Two free-rolling wheels carry the back of a 0.4 kg indoor toy truck, and 200,000 are needed a year. They share a steel axle 2 mm in diameter and 69 mm long, knurled near its ends, which turns in the chassis 15 mm above the floor; measured from the truck's centreline, the chassis wall ends at 28.5 mm, the axle at 34.5 mm and the wheel arch at 39 mm, with 1.7 mm of air to spare above a wheel that touches the floor. A decorative disc, 24.4 mm across and 2.3 mm thick, is cemented to the outside by two 2.15 mm pegs, 1.5 mm long and 4 mm either side of the axle, and the wheel must stay on the axle when a child pulls at it.

The axle's height fixes a 30 mm diameter. A solid wheel 8 mm wide would sink and cool slowly, so I mould an ABS shell: a rim about 2 mm thick, a 1.5 mm web near the outer face and a slim hub, all open to the inside.

The hub's hole is 1.97 mm, to grip the knurl, and 5.7 mm deep with a closed end. Pressing the axle to that floor sets the wheel's place without a gauge: the hub then stands 0.3 mm off the chassis wall. A lead-in at the mouth guides the axle.

On the outside, a recess 1.7 mm deep and 24.7 mm across takes the disc, with two 2.2 mm holes through the web for its pegs. The disc then ends about 38 mm from the centreline, inside the arch. The tread tapers slightly outwards so that the wheel leaves the mould.

The model, in CadQuery:

```python
"""Rear wheel. Axis along z, outer face up; z = 0 is the rim's inner edge, 29.3 mm from the truck's centreline."""

import cadquery as cq

WALL = 1.5
TIGHT = 1.97
LEAD_IN = 0.4
PEG_HOLE = 2.2
SIDES = (1, -1)  # left, right
WHEEL_D, WHEEL_IN, WHEEL_WIDE, AXLE_LONG = 30, 29.3, 8, 69
FACE_D = 24.4
FACE_SUNK = 1.7
FACE_PEG_R = 4

r, web_z = WHEEL_D / 2, WHEEL_WIDE - FACE_SUNK
profile = [
    (0, -0.5), (2.3, -0.5), (2.4, web_z - WALL), (r - 2, web_z - WALL), (r - 1.9, 0), (r, 0), (r - 0.15, WHEEL_WIDE),
    (FACE_D / 2 + 0.15, WHEEL_WIDE), (FACE_D / 2 + 0.15, web_z), (0, web_z),
]

part = cq.Workplane("XZ").polyline(profile).close().revolve(360, (0, 0), (0, 1))
part = part.edges("%CIRCLE").edges(cq.selectors.RadiusNthSelector(-1)).fillet(0.6)
part = part.faces(">Z").edges(cq.selectors.RadiusNthSelector(-1)).fillet(1.2)

# the axle is pressed to the floor
part = part.faces("<Z").workplane(origin=(0, 0, -0.5)).hole(TIGHT, AXLE_LONG / 2 - WHEEL_IN + 0.5)
part = part.faces("<Z").edges(cq.selectors.RadiusNthSelector(0)).chamfer(LEAD_IN)

part = (
    part.copyWorkplane(cq.Workplane("XY", origin=(0, 0, web_z)))
    .pushPoints([(s * FACE_PEG_R, 0) for s in SIDES])
    .hole(PEG_HOLE, WALL)
)

result = part
```
